This is the vertical arm of a gantry loader: it slides between guide blocks and carries 100 kg, whose centre hangs up to 1,373 mm below the lowest block and 200 mm below the tool face, while the carriage starts at 2 m/s² and may stop at 7.2. From the upper face of the flange at its lower end, and from its axis, two 20 mm wide rails of 1,360 mm with M5 screws every 80 mm, the first 30 mm from the top, end at height 1,447, centred 20 mm ahead of the axis, on seats 94 mm apart; a rack on the front has M6 screws every 83.3 mm, 28 mm left of the axis, up to height 1,376, and in the same line a 6 mm dowel at 1,334; a block above the rack's end has one M6 screw, 25 mm left of the axis at height 1,432. A flange with a 3 mm deep locating groove joins the lower end by plates 60 mm high, a cable cap grips the top 52 mm, and stops and switch flags fix to sides and back. An air hose and a signal cable must run down to the flange unexposed. 120 are built a year.

A hollow arm is stiff for its weight and hides both lines. I take S235 square tube, 100 x 100 x 10 mm. In the hard stop, payload and arm bend it with about 1.2 kN m; over some 85 cm³, with the rail grooves taken off, that is 14 MPa. Deflection governs instead: at 2 m/s² payload and arm move the end about 0.2 mm.

The tube is sawn, stress relieved once the rack's pad is welded on, and then milled. Both rail grooves are 3 mm deep and 20.5 wide, which puts the seats 94 mm apart and gives each rail an edge to bear on. The faces for the flange plates and the cap are cut to the same depth. Seven millimetres of wall remain there, nearly nine turns of M5.

The lower end runs on by 2 mm and stands in the flange's groove, which centres it. All screw holes are threaded into the wall, so nothing needs a nut inside.

The model, in CadQuery:

```python
"""Ram. z = 0 is the upper face of the flange, and the tube's end lies 2 mm below it; the front faces -y."""

import cadquery as cq

SIDES = (-1, 1)
DOWEL_TIGHT = 5.97
RAIL_W = 20
GUIDE_H = 30
RACK_S = 24
RACK_HOLE_Y = 9
BEAM_Z = 410  # underside of the beam, over the face of the tool flange
BEAM_S = 200
BEAM_TOP = BEAM_Z + BEAM_S
PAD_T = 7
SEAT_Z = BEAM_TOP + PAD_T
BUFFER_L = 20
FLAG_SIZE = (100, 16, 6)
FLAG_SCREWS = 70
PLATE_T = 24
PLATE_Z = SEAT_Z + GUIDE_H
PLATE_TOP = PLATE_Z + PLATE_T
SWITCH_PITCH = 24
FLANGE_T = 14
RAM_Z = FLANGE_T
RAM_L, RAM_S, RAM_R = 1500, 100, 15
RAM_WALL, SEAT_DEPTH, SEAT_PLAY = 10, 3, 0.5  # the rails, the socket plates and the cap lie on faces milled so deep
SPIGOT_L = 2
SEAT = RAM_S / 2 - SEAT_DEPTH
Z_RAIL_Y = -20
Z_RAIL_TOP = 1447
Z_RAIL_PITCH = 80
Z_RAIL_END = 30
Z_RACK_L, Z_RACK_TOP, Z_RACK_BACK, Z_RACK_PITCH = 1340, 1421, -37, 250 / 3
END_BLOCK_H = 22
RAM_STOP_SIZE, RAM_STOP_Y, RAM_STOP_TOP, RAM_STOP_SCREWS, SPARE_STOP_H, SPARE_HOLE_H = (25, 65, 25), 23, 262, 30, 1292, 88
CAP_SIDE_SIZE = (114, 55, 22)
CAP_GAP = 3
CAP_SCREWS = (50, 26)
CAP_MID = RAM_L + CAP_GAP - CAP_SIDE_SIZE[1] / 2
SOCKET_H = 60
SOCKET_SCREWS = (50, 28)
BASE_T = 14
DECK = PLATE_TOP + BASE_T
BAR_H = (51, 257)
Z_RANGE = (DECK + BAR_H[1] + BUFFER_L - (RAM_Z + CAP_MID - CAP_SIDE_SIZE[1] / 2), DECK + BAR_H[0] - BUFFER_L - (RAM_Z + RAM_STOP_TOP))
Z_SWITCH_H = 216


def row(pitch, count, middle=0):
    return [middle + pitch * (k - (count - 1) / 2) for k in range(count)]


def pair(pitch, middle=0):
    return row(pitch, 2, middle)


def grid(pitches, x=0, y=0):
    return [(u, v) for u in pair(pitches[0], x) for v in pair(pitches[1], y)]


def drill(face, d, depth, at):
    """Like holes, to be cut from the part; the sign of the depth is along the face's normal."""
    return face.pushPoints(at).circle(d / 2).extrude(depth)


def slab(xs, ys, zs):
    size = [abs(b - a) for a, b in (xs, ys, zs)]
    return cq.Workplane("XY").box(*size).translate(tuple(sum(span) / 2 for span in (xs, ys, zs)))


def bar(side, radius):
    return (
        cq.Workplane("XY", origin=(0, 0, -SPIGOT_L))
        .rect(side, side)
        .extrude(RAM_L + SPIGOT_L)
        .edges("|Z")
        .fillet(radius)
    )


Z_LIMIT = (50, 25)
HOME_AHEAD = 40
Z_TRIPS = ((Z_RANGE[1] - Z_LIMIT[1], 1), (Z_RANGE[1] - Z_LIMIT[1] - HOME_AHEAD, 1), (Z_RANGE[0] + Z_LIMIT[0], -1))
Z_FLAGS = [(x, DECK + Z_SWITCH_H - RAM_Z - trip - way * FLAG_SIZE[0] / 2) for (trip, way), x in zip(Z_TRIPS, row(SWITCH_PITCH, 3))]
Z_RAIL_HOLES = [Z_RAIL_END + k * Z_RAIL_PITCH for k in range(17)]  # from the rail's top
Z_RACK_MID, Z_RACK_X = Z_RACK_TOP - Z_RACK_L / 2, Z_RACK_BACK + RACK_HOLE_Y
Z_RACK_HOLES, Z_RACK_PINS = row(Z_RACK_PITCH, 16, Z_RACK_MID), pair(14 * Z_RACK_PITCH, Z_RACK_MID)
RAM_STOP_MID = RAM_STOP_TOP - RAM_STOP_SIZE[1] / 2

FACE, SEAT_WALL = RAM_S / 2, RAM_WALL - SEAT_DEPTH
RAIL_SEAT = (Z_RAIL_Y - RAIL_W / 2, Z_RAIL_Y + RAIL_W / 2 + SEAT_PLAY)
SOCKET_LAND, CAP_LAND = (-SPIGOT_L, SOCKET_H + SEAT_PLAY), (CAP_MID - CAP_SIDE_SIZE[1] / 2 - SEAT_PLAY, RAM_L)
SOCKET_GRID = grid(SOCKET_SCREWS, 0, SOCKET_H / 2)
CAP_GRID = grid(CAP_SCREWS, 0, CAP_MID)
STOP_HOLES = [SPARE_HOLE_H] + pair(RAM_STOP_SCREWS, RAM_STOP_MID) + pair(RAM_STOP_SCREWS, SPARE_STOP_H)

# square tube
ram = bar(RAM_S, RAM_R).cut(bar(RAM_S - 2 * RAM_WALL, RAM_R - RAM_WALL))

# left and right: milled seats, then holes
for s in SIDES:
    for land in (SOCKET_LAND, CAP_LAND):
        ram = ram.cut(slab((s * SEAT, s * FACE), pair(RAM_S), land))
    ram = ram.cut(slab((s * SEAT, s * FACE), RAIL_SEAT, (0, RAM_L)))

    seat = cq.Workplane("YZ", origin=(s * SEAT, 0, 0))
    face = cq.Workplane("YZ", origin=(s * FACE, 0, 0))
    ram = (
        ram.cut(drill(seat, 5, -s * SEAT_WALL, [(Z_RAIL_Y, Z_RAIL_TOP - h) for h in Z_RAIL_HOLES]))
        .cut(drill(face, 6, -s * RAM_WALL, [(RAM_STOP_Y, h) for h in STOP_HOLES]))
        .cut(drill(seat, 6, -s * SEAT_WALL, CAP_GRID))
        .cut(drill(seat, 8, -s * SEAT_WALL, SOCKET_GRID))
    )

# front: socket, rack and end block
ram = ram.cut(slab(pair(RAM_S), (-FACE, -SEAT), SOCKET_LAND))
front = cq.Workplane("XZ", origin=(0, -FACE, 0))
front_seat = cq.Workplane("XZ", origin=(0, -SEAT, 0))
rack_and_end_block = [(Z_RACK_X, h) for h in Z_RACK_HOLES] + [(Z_RACK_BACK + RACK_S / 2, Z_RACK_TOP + END_BLOCK_H / 2)]
ram = (
    ram.cut(drill(front, 6, -RAM_WALL, rack_and_end_block))
    .cut(drill(front, DOWEL_TIGHT, -RAM_WALL, [(Z_RACK_X, Z_RACK_PINS[1])]))
    .cut(drill(front_seat, 8, -SEAT_WALL, SOCKET_GRID))
)

# back: socket, cap and flags
for land in (SOCKET_LAND, CAP_LAND):
    ram = ram.cut(slab(pair(RAM_S), (SEAT, FACE), land))
back = cq.Workplane("XZ", origin=(0, FACE, 0))
back_seat = cq.Workplane("XZ", origin=(0, SEAT, 0))
ram = (
    ram.cut(drill(back_seat, 8, SEAT_WALL, SOCKET_GRID))
    .cut(drill(back, 5, RAM_WALL, [(x, h) for x, mid in Z_FLAGS for h in pair(FLAG_SCREWS, mid)]))
)

result = ram
```
